In front of a patient's seat the metal deck ends in a straight edge, 12 mm thick and straight for 270 mm to each side of the centre. This part extends the deck forwards, level with it, just where bare shins and heels pass. From the middle of that edge, measured forwards: two support bars lie under it from 0 to 40 mm, between 22 and 238 mm to each side, with M6 threads 20 mm forward at ±55 and ±146 mm. A slotted beam, 40 mm wide, runs forwards under the centreline and takes M6 nuts. A restraint switch above is bolted down through the part into that beam, at 41 mm. A heel may press on the free edge with 1.2 kN. Five a year.

Skin and shoes will touch it, so I want something without paint to chip. White acetal sheet does that, and at 12 mm it comes level with the deck. It is routed in one go, outline and holes.

The outline is a blunt arrow, 526 mm wide and about 152 mm deep, its tip rounded to 60 mm and its shoulders to 10 mm, so that no sharp corner of the outline faces the legs. A square rim would still scrape a bare shin, so both its edges, above and below, have a 3 mm radius, all round except along the deck; a rounding cutter does that after the outline, with the plate turned over for the underside. It stays inside the straight part of the deck's edge.

Four 6.6 mm holes meet the threads in the bars. One more at 96 mm ties the tip to the beam, and one at 41 mm lets the switch's bolt through. Halfway out to a shoulder the plate overhangs the bar by about 67 mm; a heel there gives 80 Nm, or 28 MPa if a 120 mm wide strip carries it, well under acetal's yield.

The part in FreeCAD (millimetres):

```python
"""Nose plate. The deck's edge is at y = -494, forwards is -y, and z = 0 is the underside."""

import math
import FreeCAD as App
import Part
from FreeCAD import Vector

Z = Vector(0, 0, 1)
SIDES = (-1, 1)
CLEAR = {3: 3.4, 4: 4.5, 5: 5.5, 6: 6.6, 8: 9}
DECK_T = 12
TONGUE_FRONT = -494
TUBE = 40
NOSE_HALF, NOSE_SHOULDER, NOSE_TIP, NOSE_SCREW_X, NOSE_SCREW_Y = 263, -552, -650, 146, -590
LATCH_PLATE_X = 55
LATCH_STAY_Y = -535
NOSE_RIM_R = 3  # on both edges of the rim, for bare shins


def outline(points):
    """A closed face through the points; a third number rounds that corner."""
    corners = [Vector(p[0], p[1], 0) for p in points]
    radii = [p[2] if len(p) > 2 else 0 for p in points]
    return Part.Face(Part.Wire(rounded_path(corners, radii)))


def both_sides(half):
    """The half outline and its mirror image in x."""
    return [*half, *((-p[0], *p[1:]) for p in reversed(half) if p[0])]


def rounded_path(corners, radii):
    """Lines and arcs through corners."""
    stops = []
    for k, (corner, r) in enumerate(zip(corners, radii)):
        if not r:
            stops.append((corner, None, corner))
            continue
        a = (corners[k - 1] - corner).normalize()
        b = (corners[(k + 1) % len(corners)] - corner).normalize()
        half = a.getAngle(b) / 2
        middle = corner + (a + b).normalize() * (r / math.sin(half) - r)
        stops.append((corner + a * (r / math.tan(half)), middle, corner + b * (r / math.tan(half))))
    edges = []
    for k, (start, middle, end) in enumerate(stops):
        if middle is not None:
            edges.append(Part.Arc(start, middle, end).toShape())
        following = stops[(k + 1) % len(stops)][0]
        if (end - following).Length > 1e-6:
            edges.append(Part.LineSegment(end, following).toShape())
    return edges


FRONT_BAR_Y = TONGUE_FRONT - TUBE / 2
NOSE_OUTLINE = both_sides([(0, NOSE_TIP, 60), (NOSE_HALF, NOSE_SHOULDER, 10), (NOSE_HALF, TONGUE_FRONT)])
NOSE_SCREWS = [(side * NOSE_SCREW_X, FRONT_BAR_Y) for side in SIDES]
LATCH_FRONT_SCREWS = [(side * LATCH_PLATE_X, FRONT_BAR_Y) for side in SIDES]
NOSE_HOLES = [
    Part.makeCylinder(CLEAR[6] / 2, DECK_T + 2, Vector(x, y, -1))
    for x, y in [*NOSE_SCREWS, *LATCH_FRONT_SCREWS, (0, NOSE_SCREW_Y), (0, LATCH_STAY_Y)]
]

plate = outline(NOSE_OUTLINE).extrude(Z * DECK_T)
# underside and top, all round except along the deck
rim = [e for e in plate.Edges if e.BoundBox.ZLength < 1 and e.BoundBox.YMin < TONGUE_FRONT - 1]
plate = plate.makeFillet(NOSE_RIM_R, rim)

result = plate.cut(NOSE_HOLES)
Part.show(result)
```
